At the tail of a racing drone, an antenna lead has to leave along the centre line without being pulled off its circuit board. Two round posts, 5 mm across and 20 mm long between the decks, stand 5.25 mm to either side of a datum on the lower deck, and their spacing may be 0.2 mm out; the part is carried by them alone. Leads are 1.13 to 1.8 mm thick and come with the plug already fitted. The part must hold its place against a 5 N pull, yet move up the posts by hand with less than 20 N so that a lead can be fitted. It lives outdoors, and 1,000 a year come from desktop filament printers that can't run rubbery material.

Two posts and one stiff part invite jamming: if the spacing is off, the bar wedges between them instead of gripping. I print the mount flat in PETG and separate the two jobs.

Each collar has a bore 4.94 mm wide, just under the post, but drawn out to 5.34 mm toward the middle. The bar between the posts then stays clear, and only the collars press. A 0.6 mm slit to the rear of each lets it spring. I estimate a sliding force of 8 to 14 N, to be tested on prints. The bar is 5 mm high, which leaves 15 mm of travel.

The plug can't pass a small hole, so the lead enters from below into a wedge slot, 2 mm wide at the mouth, 1 mm at the roof and 3.4 mm deep. Thin and thick leads jam at different heights. A nose carries the slot 8 mm to the rear; it slopes down, so the slot is open at the top over the last 2 mm. The slot's narrow roof prints as a short bridge, without support.

The model, in CadQuery:

```python
"""Antenna mount."""

import cadquery as cq

POST_D = 5
REAR_POST_Y = 5.25
GRIP = 0.06  # the sleeves are drawn this much under the standoffs; upright bores print 0.1 to 0.2 smaller still
SLEEVE_BORE = POST_D - GRIP
COLLAR_SLIT = 0.6  # a slit makes each sleeve a spring clip, as PETG doesn't stretch like TPU
LEAD_IN = 0.5
COLLAR_D, COLLAR_H, COLLAR_EDGE_R = 7.6, 5, 0.3
COLLAR_RELIEF = 0.4  # each bore is drawn out toward the middle, so that the stiff bar between them clears the standoffs
COLLAR_SLIT_Y = REAR_POST_Y - 2  # beside the nose, so that the whole rear of each collar springs
NOSE_BACK, NOSE_L = -4.7, 8
NOSE_ROOT_W, NOSE_TIP_W, NOSE_TIP_H = 5.4, 4, 1.8
NOSE_H, NOSE_SLOPE_X, NOSE_R = 4.6, 4.3, 0.8
COAX_MOUTH, COAX_ROOF, COAX_H = 2, 1, 3.4  # a wedge slot, open below, in which 1.13 to 1.8 mm antenna leads jam


# The nose that leads the coaxial lead out to the rear
half = [(NOSE_L, NOSE_TIP_W / 2), (NOSE_SLOPE_X - 1, NOSE_ROOT_W / 2), (NOSE_BACK, NOSE_ROOT_W / 2)]
nose = (
    cq.Workplane("XY")
    .polyline(half + [(x, -y) for x, y in reversed(half)])
    .close()
    .extrude(NOSE_H)
)
nose = nose.edges("|Z").filter(lambda edge: abs(edge.Center().x - (NOSE_SLOPE_X - 1)) < 0.01).fillet(5)
nose = nose.edges("|Z and >X").fillet(1)
nose = nose.edges("|Z and <X").fillet(1.5)
slope = (
    cq.Workplane("XZ")
    .polyline([(NOSE_SLOPE_X, NOSE_H), (NOSE_L, NOSE_TIP_H), (NOSE_L, NOSE_H)])
    .close()
    .extrude(NOSE_ROOT_W, both=True)
)
nose = nose.cut(slope).edges("not(|Z or <Z)").fillet(NOSE_R)

# The bar that spans both standoffs
bar = (
    cq.Workplane("XY")
    .slot2D(2 * REAR_POST_Y + COLLAR_D, COLLAR_D, 90)
    .extrude(COLLAR_H)
    .edges(">Z")
    .fillet(COLLAR_EDGE_R)
)
mount = nose.union(bar)

# The oblong bores, each with a lead-in at its lower mouth and a slit to the rear
bores = (
    cq.Workplane("XY")
    .rarray(1, 2 * REAR_POST_Y - COLLAR_RELIEF, 1, 2)
    .slot2D(COLLAR_RELIEF + SLEEVE_BORE, SLEEVE_BORE, 90)
    .extrude(COLLAR_H)
)
cone = cq.Solid.makeCone(SLEEVE_BORE / 2 + LEAD_IN, SLEEVE_BORE / 2, LEAD_IN)
lead_ins = (
    cq.Workplane("XY")
    .rarray(1, 2 * REAR_POST_Y, 1, 2)
    .eachpoint(lambda loc: cone.moved(loc))
)
slits = (
    cq.Workplane("XY")
    .rarray(1, 2 * COLLAR_SLIT_Y, 1, 2)
    .box(COLLAR_D, COLLAR_SLIT, COLLAR_H, centered=(False, True, False))
)
mount = mount.cut(bores).cut(lead_ins).cut(slits)

# The wedge slot for the lead
coax = (
    cq.Workplane("YZ")
    .polyline([(-COAX_MOUTH / 2, 0), (COAX_MOUTH / 2, 0), (COAX_ROOF / 2, COAX_H), (-COAX_ROOF / 2, COAX_H)])
    .close()
    .extrude(NOSE_L, both=True)
)

result = mount.cut(coax)
```
